A 10 mm steel ball carries the tail of a small robot over vinyl floors and table tops. This part lies on top of the ball and passes the load to the deck. Datum: the ball's top, on its vertical axis.
- The deck's flat underside is 2.3 mm above the datum.
- The ball and this part share a round bore of 10.6 mm, closed above by the deck.
- The load is up to 1.9 N, when the robot speeds up, with the ball's surface moving at up to 0.55 m/s.
- The ball must slip more easily here than on a smooth floor; otherwise it skids instead of rolling.
- No lubricant, as it would mark the floor.
- 100 a year.

Friction decides this part. The ball rolls only if the pad resists it less than the floor does, and grease is ruled out. PTFE slides on steel with a friction coefficient of about 0.1.

Wear is its weak spot. The ball touches a new pad on a spot only 0.45 mm wide, so 1.9 N presses with about 12 MPa. At 0.55 m/s that makes 6.6 MPa·m/s, and dry, unfilled PTFE stands some 0.05. The ball therefore wears a cup into the pad, which spreads the load, and the tail sinks with it. A cup 1 mm deep is 6 mm wide and brings the pressure down to 0.07 MPa. It has cost 15 mm³ of PTFE, which at the usual 0.0001 to 0.001 mm³ per newton and metre takes 8 to 80 km at full load. Fit a new pad when the tail has sunk by 1 mm; 1.3 mm of the old one is then left above the ball.

The shape is a plain disc. Its thickness is the full 2.3 mm between ball and deck. Its diameter is 10 mm, so it drops into the bore with 0.3 mm to spare all round and needs no fixing once the deck closes the bore. One edge has a 0.4 mm chamfer.

It is faced, turned and parted from rod in one set-up. The ball runs on the faced side, which is the smoother one.

The model, in build123d:

```python
"""Caster pad, drawn upside down: the face on the deck is z = 0, and the chamfered face, on which the ball runs, points up."""

from build123d import *

LEAD_IN = 0.4
TYRE_BORE, TYRE_CORD = 48, 3  # as fitted: a 45 x 3 O-ring, stretched
AXLE_Z = TYRE_BORE / 2 + TYRE_CORD
DECK_T = 3
AXLE_OVER_DECK = 11.7
LOWER_TOP = AXLE_Z - AXLE_OVER_DECK
LOWER_Z = LOWER_TOP - DECK_T
BALL_D = 10
PAD_D, PAD_T = BALL_D, LOWER_Z - BALL_D
UP = (Align.CENTER, Align.CENTER, Align.MIN)

# a PTFE disc between ball and deck, on which the ball slips more easily than on the floor, so that it rolls
with BuildPart() as pad:
    Cylinder(PAD_D / 2, PAD_T, align=UP)
    chamfer(pad.edges().sort_by(Axis.Z)[-1], LEAD_IN)

result = pad.part
```
